Job: take the drive from a motor pinion to the wheel of a small robot. Axial places are from the wheel disc's inner face, towards the robot.

1. Pinion: brass, 25 teeth, module 0.5, 20 degree pressure angle. It lies from 0.5 to 4 mm, on an axis 14.75 mm from the wheel's.
2. Wheel hub: a plain cylinder of 10.03 mm js7, from 0 to 4 mm.
3. A bearing flange stands at 5 mm and must not be touched.
4. Torque at the wheel: 36 mNm lasting, 67 mNm at stall, both ways, at up to 167 rpm.
5. The gear must run true with the hub and have no loose pieces.
6. Open to hall dust.
7. Ten are needed a year.

The centres fix the tooth count: 2 × 14.75 / 0.5 - 25 = 34. That gives a 17 mm pitch circle and 18 mm over the tips.

At stall the teeth carry 67 / 8.5 = 7.9 N, which is little for brass at this width. C360 turns and hobs cleanly, and ten a year suit a turned blank hobbed on its own bore, so the teeth run true to it.

The bore is reamed to 10 mm H7. The hub is nominally 0.03 mm larger, so a press fit carries the torque, only 13 N at the bore. A key or screw would cut into the 2.9 mm of metal between bore and tooth roots.

The gear is 4 mm wide. It uses the whole hub, covers the pinion's full width and leaves 1 mm to the bearing flange. Each tooth is 0.05 mm thin for backlash. Both ends of the bore have a 0.3 mm chamfer, so it starts straight on the hub.

The part in build123d (millimetres):

```python
"""Wheel gear."""

import math
from build123d import *

EDGE = 0.3  # edge break and lead-in
HUB_D = 10
HUB_L = 4
MODULE = 0.5
GEAR_TEETH = 34
PRESSURE_ANGLE = 20
BACKLASH = 0.05
SIDES = (1, -1)  # the two flanks of a tooth


def involute_teeth(teeth):
    """Outline of a spur gear with a tooth on +x."""
    alpha, pitch_r = math.radians(PRESSURE_ANGLE), MODULE * teeth / 2
    base, root, tip = pitch_r * math.cos(alpha), pitch_r - 1.25 * MODULE, pitch_r + MODULE

    def flank(r, tooth, side):
        roll = math.acos(min(base / r, 1))
        half = (math.pi * MODULE / 2 - BACKLASH) / (2 * pitch_r) + math.tan(alpha) - alpha - math.tan(roll) + roll
        angle = 2 * math.pi * tooth / teeth + side * half
        return r * math.cos(angle), r * math.sin(angle)

    with BuildSketch() as outline:
        with BuildLine():
            for k in range(teeth):
                for side in SIDES:
                    Line(flank(root, k, side), flank(base, k, side))
                    ThreePointArc(flank(base, k, side), flank(pitch_r, k, side), flank(tip, k, side))
                RadiusArc(flank(tip, k, -1), flank(tip, k, 1), -tip)
                RadiusArc(flank(root, k, 1), flank(root, k + 1, -1), -root)
        make_face()
    return outline.sketch


with BuildPart() as part:
    extrude(involute_teeth(GEAR_TEETH), HUB_L)
    Hole(HUB_D / 2)
    chamfer([e for e in part.edges().filter_by(GeomType.CIRCLE) if math.isclose(e.radius, HUB_D / 2)], EDGE)

result = part.part
```
